On the idle side of a robot's shoulder joint, a ball bearing and a lip seal need a common part in the fixed cheek. The reducer on the other side sets the axis; the cheek's own bore may be a few tenths off it, and the bearing must not be strained.

Measure y from the arm's middle, outward. The bearing is 100 × 125 × 13 mm, from y 78 to 91, and its outer ring must be free to slide. The seal, 135 × 150 × 7, sits in the arm from y 69 to 76 and turns with it at up to 250°/s. The cheek's inner face is at y 77. It has a recess 152.6 across to y 82, then a 135.6 bore to y 92. Twelve M3 screws come through it from outside, on a 144 circle, in 3.4 mm holes with 6 mm counterbores. Design for 1 kN radially. Splash-proof; 800 a year.

If the cheek centred this ring, it would force its own error onto the bearing. So the ring is slid onto the bearing first, finds its place, and is clamped there. It is 152 and 135 mm across in the cheek's recess and bore, which leaves 0.3 mm all round. In 3.4 mm holes the M3 screws would stop it after 0.2 mm, and in 6 mm counterbores their 5.5 mm heads would after 0.25 mm. So the cheek's designer is asked for 3.6 mm holes and 6.5 mm counterbores: they give the screws 0.3 mm and the heads 0.5 mm, and the ring can use all its room.

The flange is 5 mm thick, flush with the cheek, and tapped for the twelve M3 screws. At about 2 kN each and a friction of 0.15 they hold 3.6 kN, well over the 1 kN load. Flange sealant on the clamped face and thread locker on the screws keep splashes from getting round the ring.

The bore is 125.02 mm, so the bearing's outer ring can slide. As the ring is not pressed in, nothing squeezes the bore. But a hard-anodised coat of 0.05 mm, half of which grows outward from the metal, would close it to 124.97 mm, too tight for the bearing. So the bore and the threads are masked for the anodising, and keep their size.

Inward, the 135 mm sleeve goes on to y 70 as the seal's track. It is turned in one chucking with the bore, then polished and hard-anodised, because plain 6061 would wear under the lip. The wall there is 5 mm.

The model, in FreeCAD:

```python
"""J2 seal ring."""

import math
import FreeCAD as App
import Part
from FreeCAD import Vector

LEAD_IN = 0.5
IDLE_FLOAT = 0.5  # the reducer locates a joint, so one ring of its idle bearing is free to slide
CHEEK_IN = 77
J2_BEARING = (100, 125, 13)
J2_SEAL = (135, 150, 7)
J2_RING_FLANGE = (152, 5)
BARREL_HALF = 76
TRUNNION_END = 91


def polar(r, angle):
    return r * math.cos(math.radians(angle)), r * math.sin(math.radians(angle))


def ring(circle, count, thread=None, start=None):
    """A bolt ring; it straddles the x axis unless start is given."""
    return [polar(circle / 2, (180 / count if start is None else start) + 360 * k / count) for k in range(count)]


def spun(profile):
    """Revolves a profile of (radius, height) about the z axis."""
    points = [Vector(r, 0, z) for r, z in profile]
    face = Part.Face(Part.makePolygon(points + points[:1]))
    return face.revolve(Vector(0, 0, 0), Vector(0, 0, 1), 360)


J2_RING_Y = TRUNNION_END + IDLE_FLOAT
J2_RING_BOLTS = (144, 12, 3, 0)


def j2_ring_profile():
    """The idle bearing centres it and floats in its bore. z = 0 is the face of its flange that is clamped to the cheek, at y 82; z points inward, so the seal's track is above."""
    (flange, height), r0, r1, c = J2_RING_FLANGE, J2_BEARING[1] / 2 + 0.01, J2_SEAL[0] / 2, LEAD_IN
    low, top = CHEEK_IN + height - J2_RING_Y, CHEEK_IN + height - BARREL_HALF + J2_SEAL[2] - 1
    return [(r0 + c, top), (r1 - c, top), (r1, top - 2 * c), (r1, height), (flange / 2, height), (flange / 2, c), (flange / 2 - c, 0), (r1, 0),
            (r1, low + c), (r1 - c, low), (r0 + c, low), (r0, low + c), (r0, top - c)]


profile = j2_ring_profile()
cuts = [Part.makeCylinder(J2_RING_BOLTS[2] / 2, J2_RING_FLANGE[1] + 2, Vector(x, y, -1))
        for x, y in ring(*J2_RING_BOLTS)]

piece = spun(profile).cut(Part.makeCompound(cuts))

result = piece
Part.show(result)
```
